Please design the inner nozzle of a gas circuit-breaker pole, 3,000 a year. It covers the moving arcing contact so that the blast crosses the arc at the contact's mouth and does not leak in through its slits.

Heights count from the contact's collar, along its axis. The contact is 22 mm across up to 10 mm. It carries a ridge 23 mm across, with a square face at 4 mm, tapering back to 22 mm at 7 mm. Above that are six spring fingers, 20 mm across and ending at 64 mm, with slits about 0.8 mm wide from 18 mm to their open ends at 64 mm. A 14 mm pin enters from above and spreads them to 21 mm.

The outer nozzle has a 30 mm bore from 28 to 69 mm, then narrows to a 15 mm throat at 71.5 mm. Gas flows up between the two.

Cold gas reaches an estimated 2.2 bar above filling pressure; arc-heated pressure is untested. Everything moves together, in SF6, for 2,000 operations.

Uncovered, the slits would offer about 6 × 0.8 × 46 = 221 mm² of bypass, more than the nozzle's 177 mm² throat. A closed sleeve past the fingers' ends removes it.

PTFE suits a part beside the arc: it insulates, resists the gas's decomposition products and leaves no conducting char. It is turned, as every surface is round.

The bore is 22 mm, so the fingers keep 0.5 mm of room when spread. With a 1.5 mm wall the outside is 25 mm, leaving a 2.5 mm channel of 216 mm² inside the outer nozzle, still more than the throat. The end wall begins 1 mm beyond the fingers. Its 15 mm hole passes the pin with 0.5 mm all round, and its outer edge is rounded for the gas.

The foot snaps over the ridge into an inside groove, stretching about 4.5%. It is thickened to 27 mm, so 1.9 mm of wall remains behind the groove.

The part in OpenSCAD (millimetres):

```openscad
// Shroud. The inner nozzle: it covers the tulip's slits, so that all the gas crosses the arc.

$fn = 96;

SIDE_PLAY = 0.2;
NOZZLE_ROUND = 3;
THROAT_D = 15;
SHROUD_D = 25;
SHROUD_BORE = 22;
SHROUD_L = 67.5;
SHROUD_END = 2.5;
SHROUD_FOOT_D = 27;
SHROUD_FOOT = 10;
BARB = 0.5;
BARB_L = 3;
BARB_Z = 4;

// Points (radius, height) of a rounded top outer corner, from the top face down to the side.
function top_round(r, z, blend) =
    [for (a = [90 : -3.75 : 0]) [r - blend + blend * cos(a), z - blend + blend * sin(a)]];

function shroud_outside() = concat(
    [[THROAT_D / 2, SHROUD_L]],
    top_round(SHROUD_D / 2, SHROUD_L, NOZZLE_ROUND),
    [[SHROUD_D / 2, SHROUD_FOOT + 2],
     [SHROUD_FOOT_D / 2, SHROUD_FOOT],
     [SHROUD_FOOT_D / 2, 0]]
);

function shroud_inside() =
    let (r = SHROUD_BORE / 2, end = SHROUD_L - SHROUD_END)
    [[r + BARB, 0], [r, 1], [r, end], [THROAT_D / 2, end]];

module groove(outer_d, width, z) {
    translate([0, 0, z])
        cylinder(d = outer_d, h = width);
}

module shroud() {
    difference() {
        rotate_extrude()
            polygon(concat(shroud_outside(), shroud_inside()));
        groove(SHROUD_BORE + 2 * BARB + SIDE_PLAY, BARB_L + SIDE_PLAY, BARB_Z);
    }
}

shroud();
```
